- Needed: a removable guide that sends a cattle bowl's inlet water down, never at the animal's face.
- Datum: centre of the valve's hexagon front face; x forward, z up.
- Valve nose: Ø13, tapering to Ø11 at its tip, x = 14.5. Groove Ø11.8 from x = 6 to 8.65.
- Water: up to 15 l/min from four radial Ø4 holes at x = 2.5, 90° apart. The nose may stop at any angle.
- Bowl wall behind: front face x = −7 and 3 mm thick at z = 18.5, where it has a Ø4 hole. It is the only fixed reference for "down".
- Room: a moving lever leaves 40 mm of width and x up to 12; a Ø7 tube crosses at x = 1.5, z = 27.
- Air must get in beside the nose, so that bowl water can't be siphoned back.
- Comes off by hand for cleaning. Quantity: 20,000 a year.

Because the holes may point anywhere, the spout is a hood round the nose, open at the bottom. It is injection moulded in polypropylene, which is springy enough to snap over the nose.

The hood is 24 mm wide and 8.5 mm long with 2 mm walls, leaving a water space 3.5 mm deep round the nose. Its front wall has a 12 mm hole that stretches over the 13 mm nose and settles in the 11.8 mm groove. The wall is cut away from 5 mm below the axis. That opening admits air and also lets the hole spread. A hole with a square front edge would snap on but couldn't be pulled off by hand, as it would hook 0.5 mm behind the groove's square shoulder. That edge therefore has a bevel at 30° to the axis, which opens the hole to 13.2 mm at the front face. This is 0.1 mm a side wider than the nose, so the shoulder meets the slope and a pull spreads the hole.

With friction of 0.3, the pull is (0.58 + 0.3) / (1 − 0.58 × 0.3) = 1.07 times the force that spreads the hole. The push up the nose's taper, which rises 1 mm in 3, is (0.33 + 0.3) / (1 − 0.33 × 0.3) = 0.70 times that force. The hood thus comes off with about one and a half times the push that snaps it on.

The hood alone could turn on the nose. A 6 mm wide arm therefore runs up to a 4 mm dowel, 10.5 mm long, which reaches through the hole in the bowl's wall and keeps the opening pointing down. The arm's top stays about 2 mm below the cross tube. Draft on the dowel helps it leave the mould and find its hole.

CAD program (CadQuery, mm):

```python
"""Spout, drawn from the brief's datum but with +x down and +z forward. A hood that turns the water down however the outlets stand; a dowel in the bowl's wall keeps it upright."""

import cadquery as cq

DRAFT = 1.2
DEEP_DRAFT = 0.6
SPOUT_R, SPOUT_L, SPOUT_WALL, SPOUT_HOLE, VENT_DROP = 12, 8.5, 2, 12, 5
BEVEL_D, BEVEL_L = 13.2, 1.04  # 30 degrees to the axis, so that a pull spreads the hole
DOWEL_UP, DOWEL_D, DOWEL_L, ARM_W = 18.5, 4, 10.5, 6


def arch(radius, legs, length):
    return (
        cq.Workplane("XY")
        .moveTo(0, radius)
        .threePointArc((-radius, 0), (0, -radius))
        .lineTo(legs, -radius)
        .lineTo(legs, radius)
        .close()
        .extrude(length, taper=DRAFT)
    )


def spout_room():
    """The hood's hollow, the hole that clips on the nose, and a vent under it that breaks a siphon."""
    inside = SPOUT_R - SPOUT_WALL
    below = cq.Workplane("XY", origin=(VENT_DROP, 0, 0)).box(
        3 * SPOUT_R, 3 * SPOUT_R, SPOUT_L, centered=(False, True, False)
    )
    vent = arch(inside, 2 * SPOUT_R, SPOUT_L).intersect(below)
    bore, bevel = SPOUT_HOLE / 2, BEVEL_D / 2
    hole = (
        cq.Workplane("XZ")
        .polyline([(0, 0), (bore, 0), (bore, SPOUT_L - BEVEL_L), (bevel, SPOUT_L), (0, SPOUT_L)])
        .close()
        .revolve(360, (0, 0, 0), (0, 1, 0))
    )
    return arch(inside, 2 * SPOUT_R, SPOUT_L - SPOUT_WALL).union(vent).union(hole)


arm = (
    cq.Workplane("XY")
    .center(-DOWEL_UP / 2, 0)
    .slot2D(DOWEL_UP + ARM_W, ARM_W)
    .extrude(SPOUT_WALL, taper=DRAFT)
)
dowel = (
    cq.Workplane("XY")
    .center(-DOWEL_UP, 0)
    .circle(DOWEL_D / 2)
    .extrude(-DOWEL_L, taper=DEEP_DRAFT)
)
spout = arch(SPOUT_R, SPOUT_R, SPOUT_L).union(arm).union(dowel).cut(spout_room())

result = spout
```
